Please design the upright of a desktop arm: it holds two servos and the shoulder. Datum: foot face z = 0, on the turning axis. The arm reaches toward −x, and y runs across.

- Disc below: ledges 3 mm high at x = ±19.2, studs 5 mm wide and 2.2 high at x = ±14, M3 threads at (13, −17) and (−13, 17), a 4 × 1.6 mm screw head at the centre.
- Servos: shafts on the line x = 0, z = 27.4, facing inward, ears' outer faces at y = ±28. Cases 22.8 × 12.2 mm, centred at z = 22.1; ears 32.3 long and 2.5 thick, holes 27.8 apart. A cover plate lies flat over each, with M3 screws at x = ±9.
- A 4 mm brass tube on the shaft line, to be held between y = −2 and 7. The main arm straddles this with 0.3 mm a side and swings 18.4 mm round the line. A crank beside it reaches 40 mm to the rear.
- A levelling rod's M3 pivot at x = 35, z = 46.8, with the rod's outer face at y = 14.7.

Servo stall is 0.18 N m; the rod pulls about 1.5 N. Make 150 a year.

Two cheeks on a 4 mm floor, open front and rear, leave the arm and crank free to swing. The tower is 56 mm across and 41 mm high at the cheeks, a PLA print standing on its foot.

Each cheek is 6.5 mm thick. The ears are let in 2.5 mm, flush with the outside, so the cover plate lies flat, and 4 mm is left for the ear screws. The servo window has small corner chamfers that shorten its printed bridge. Pockets 2 mm deep inside the cheeks take the heads and nuts of the plate screws.

The tube is held by a lug 9 mm thick, 18 mm wide at the floor and rounded to 6 mm radius at the top. Its bore is reamed to 4.03 mm. One jig reams this bore and drills the ear pilots, because the servos must line up with the tube.

A second lug runs from the far cheek to the levelling pivot. Its raised thrust face stops 0.1 mm from the rod.

The model, in build123d:

```python
"""Tower."""

import math
from build123d import *

SHOULDER_H = 63  # over the bench
REAR_L, REAR_ANGLE = 40, 29  # levelling pivots behind elbow and shoulder
M2_HEAD_H = 1.6
PIVOT_HOLE = 3.1
CLAMP_HOLE = 3.2
M3_HOLE = 3.4
EAR_PILOT = 1.6
HEX_POCKET_AF = 5.7
LEAD_IN = 0.4  # chamfer at the mouths of bores, seats and forks
LAYER = 0.2  # of the print
PLAY = 0.1  # left along a pivot, beside each boss or washer that lies between two links
BOSS_D, BOSS_H = 9.6, 0.5  # printed thrust faces between the links
GAP = BOSS_H + PLAY
TUBE_HOLE = 4.03
SERVO_L = 22.8
SERVO_W = 12.2
SERVO_END = 6.1  # from the output to the lead's end of the case
SERVO_MID = SERVO_END - SERVO_L / 2
EARS_L = 32.3
EAR_T = 2.5
EAR_R = 1
EAR_PITCH = 27.8
SEAT_PLAY = 0.5
SEAT_L, SEAT_W = SERVO_L + SEAT_PLAY, SERVO_W + SEAT_PLAY
HORN_HOLES = (6, 8, 10, 12, 14)
HEAD_ROOM_D = 4.6  # for the head of a horn's centre screw
DRUM_H = 30
FLANGE_T = 4
WOOD_HEAD_H = 3.4
WOOD_L = 16
BENCH_Z = WOOD_L - WOOD_HEAD_H - FLANGE_T  # the bench top; names in _Z are heights in the whole arm, where the tower's foot lies at TOWER_Z, not at 0
SHOULDER_Z = BENCH_Z + SHOULDER_H
DISC_T = 4.6
DISC_GAP = 1
DISC_Z = BENCH_Z + DRUM_H + DISC_GAP
TOWER_Z = DISC_Z + DISC_T
LEDGE_PLAY = 0.2
TOWER_SCREWS = ((13, -17), (-13, 17))  # a driver reaches them past the fitted arm
STUD_D, STUD_H = 5, 2.2  # they take the double horn's screws, and locate the tower
STUDS = [(way * HORN_HOLES[-1], 0) for way in (-1, 1)]
TOWER_W, TOWER_TOP_W, TOWER_H, TOWER_CUT, TOWER_R = 38, 36, 41, 9, 6
TOWER_L, CHEEK_T = 56, 6.5  # across the arm
TOWER_FLOOR, TOWER_FILLET = 4, 1.5
POST_NEAR, POST_T, POST_R, POST_FOOT_W = -2, 9, 6, 18  # middle lug under the shoulder
POST_FAR = POST_NEAR + POST_T
LUG_R, LUG_FRONT_X, LUG_FRONT_H, LUG_UPPER_ANGLE, LUG_LOWER_ANGLE = 6, 13.5, 37, 31, 57
WINDOW_CORNER = 0.6  # shortens the bridge over each window
CLAMP_PITCH = 18  # the near nuts lie flat against the servo's case, which keeps them from turning
CLAMP_SINK = 2  # for heads and nuts on the cheeks' inner faces
CLAMP_Z = SHOULDER_Z + SERVO_MID
FOREARM_T, FOREARM_Y = 5, -1  # across the arm
LINK_T = 4
PLATE_T = 8
FOREARM_FAR = FOREARM_Y + FOREARM_T / 2
PLATE_NEAR = FOREARM_FAR + GAP
PLATE_FAR = PLATE_NEAR + PLATE_T
FORK_FAR = PLATE_FAR + GAP
LUG_NEAR = FORK_FAR + LINK_T + GAP
CHEEK_IN = TOWER_L / 2 - CHEEK_T
UP = (Align.CENTER, Align.CENTER, Align.MIN)


def polar(length, angle, start=(0, 0)):
    return (start[0] + length * math.cos(math.radians(angle)), start[1] + length * math.sin(math.radians(angle)))


TOWER_AXIS = SHOULDER_Z - TOWER_Z
TOWER_LUG = polar(REAR_L, REAR_ANGLE, (0, TOWER_AXIS))


def tapered(a, ra, b, rb):
    """Two round ends with straight flanks."""
    along = math.degrees(math.atan2(b[1] - a[1], b[0] - a[0]))
    off = math.degrees(math.acos((ra - rb) / math.dist(a, b)))
    with BuildSketch() as bar:
        with BuildLine():
            ThreePointArc(polar(ra, along + off, a), polar(-ra, along, a), polar(ra, along - off, a))
            Line(polar(ra, along - off, a), polar(rb, along - off, b))
            ThreePointArc(polar(rb, along - off, b), polar(rb, along, b), polar(rb, along + off, b))
            Line(polar(rb, along + off, b), polar(ra, along + off, a))
        make_face()
    return bar.sketch


def boss():
    """A thrust face on z = 0; its flank leads the next link in, and prints on an upright wall."""
    with BuildPart() as face:
        Cone(BOSS_D / 2, BOSS_D / 2 - BOSS_H, BOSS_H, align=UP)
    return face.part


def bore(d, length):
    """A through hole from z = 0 up, with a lead-in at both ends."""
    with BuildPart() as hole:
        with BuildSketch(Plane.XZ):
            Polygon((0, 0), (d / 2 + LEAD_IN, 0), (d / 2, LEAD_IN), (d / 2, length - LEAD_IN), (d / 2 + LEAD_IN, length), (0, length), align=None)
        revolve(axis=Axis.Z)
    return hole.part


def across(y):
    """An upright plane at y, for sketches in (x, z); its normal points to the near side."""
    return Plane.XZ.offset(-y)


window_z = CLAMP_Z - TOWER_Z
with BuildPart() as tower:
    with BuildSketch():
        RectangleRounded(TOWER_W, TOWER_L, TOWER_R)
    extrude(amount=TOWER_H)
    with BuildSketch(Plane.XZ) as cheek:
        right = [(TOWER_W / 2, 0), (TOWER_W / 2, TOWER_FLOOR), (TOWER_TOP_W / 2, TOWER_H - TOWER_CUT), (TOWER_TOP_W / 2 - TOWER_CUT, TOWER_H)]
        Polygon(*right, *[(-x, z) for x, z in reversed(right)], align=None)
        fillet(cheek.vertices().group_by(Axis.Y)[-1], TOWER_R)
    extrude(amount=TOWER_L, both=True, mode=Mode.INTERSECT)
    with BuildSketch(Plane.YZ):
        with Locations((0, TOWER_FLOOR + TOWER_H / 2)):
            RectangleRounded(2 * CHEEK_IN, TOWER_H, TOWER_FILLET)
    extrude(amount=TOWER_W, both=True, mode=Mode.SUBTRACT)
    # Middle lug for the shoulder tube
    with BuildSketch(across(POST_FAR)):
        add(tapered((0, TOWER_FLOOR), POST_FOOT_W / 2, (0, TOWER_AXIS), POST_R))
        split(bisect_by=Plane.XZ.offset(-TOWER_FLOOR / 2), keep=Keep.BOTTOM)
    extrude(amount=POST_T)
    chamfer([e for e in tower.edges() if min(abs(e.center().Y - y) for y in (POST_NEAR, POST_FAR)) < 1e-3 and e.center().Z > TOWER_FLOOR + 1], LEAD_IN)
    with Locations(across(POST_FAR)):
        with Locations((0, TOWER_AXIS)):
            add(bore(TUBE_HOLE, POST_T), mode=Mode.SUBTRACT)
    # Rear lug for the levelling link
    heel = polar(LUG_R, LUG_LOWER_ANGLE - 90, TOWER_LUG)
    root_x = TOWER_TOP_W / 2
    root = (root_x, heel[1] - (heel[0] - root_x) * math.tan(math.radians(LUG_LOWER_ANGLE)))
    crest = (TOWER_LUG[0], LUG_FRONT_H + (TOWER_LUG[0] - LUG_FRONT_X) * math.tan(math.radians(LUG_UPPER_ANGLE)))
    with BuildSketch(across(CHEEK_IN)):
        Polygon((LUG_FRONT_X, 0), (root_x, 0), root, heel, crest, (LUG_FRONT_X, LUG_FRONT_H), align=None)
        with Locations(TOWER_LUG):
            Circle(LUG_R)
    extrude(amount=CHEEK_IN - LUG_NEAR)
    with Locations(across(LUG_NEAR)):
        with Locations(TOWER_LUG):
            add(boss())
    with Locations(across(CHEEK_IN)):
        with Locations(TOWER_LUG):
            add(bore(PIVOT_HOLE, CHEEK_IN - LUG_NEAR + BOSS_H), mode=Mode.SUBTRACT)
    # Seats for the MG90S cases and their ears; pockets on the inner faces take the near clamp's heads and the far clamp's nuts
    for way in (-1, 1):
        face = Plane((0, way * TOWER_L / 2, window_z), x_dir=(1, 0, 0), z_dir=(0, way, 0))
        with BuildSketch(face) as window:
            Rectangle(SEAT_W, SEAT_L)
            chamfer(window.vertices(), WINDOW_CORNER)
        extrude(amount=-CHEEK_T, mode=Mode.SUBTRACT)
        with Locations(face):
            with GridLocations(CLAMP_PITCH, 0, 2, 1):
                Hole(CLAMP_HOLE / 2, CHEEK_T)
            with GridLocations(0, EAR_PITCH, 1, 2):
                Hole(EAR_PILOT / 2, CHEEK_T)
        with Locations(face.offset(-EAR_T)):
            Wedge(SEAT_W, LEAD_IN, SEAT_L + 2 * LEAD_IN, 0, LEAD_IN, SEAT_W, SEAT_L + LEAD_IN, rotation=(-90, 0, 0), align=(Align.CENTER, Align.MIN, Align.CENTER), mode=Mode.SUBTRACT)  # lead-in
        with BuildSketch(face) as ears:
            Rectangle(SEAT_W, EARS_L + SEAT_PLAY)
            chamfer(ears.vertices(), EAR_R)
        extrude(amount=-EAR_T, mode=Mode.SUBTRACT)
        with BuildSketch(face.offset(-CHEEK_T)):
            with GridLocations(CLAMP_PITCH, 0, 2, 1):
                RegularPolygon(HEX_POCKET_AF / 2, 6, major_radius=False, rotation=30)
        extrude(amount=CLAMP_SINK, mode=Mode.SUBTRACT)
    # Screw holes, sockets for the disc's studs, and room for the head of its centre screw
    with Locations(*TOWER_SCREWS):
        Cylinder(M3_HOLE / 2, TOWER_FLOOR, align=UP, mode=Mode.SUBTRACT)
    with Locations(*STUDS):
        Cylinder(STUD_D / 2 + LEDGE_PLAY, STUD_H + 2 * LAYER, align=UP, mode=Mode.SUBTRACT)
    Cylinder(HEAD_ROOM_D / 2, M2_HEAD_H + 0.6, align=UP, mode=Mode.SUBTRACT)

result = tower.part
```
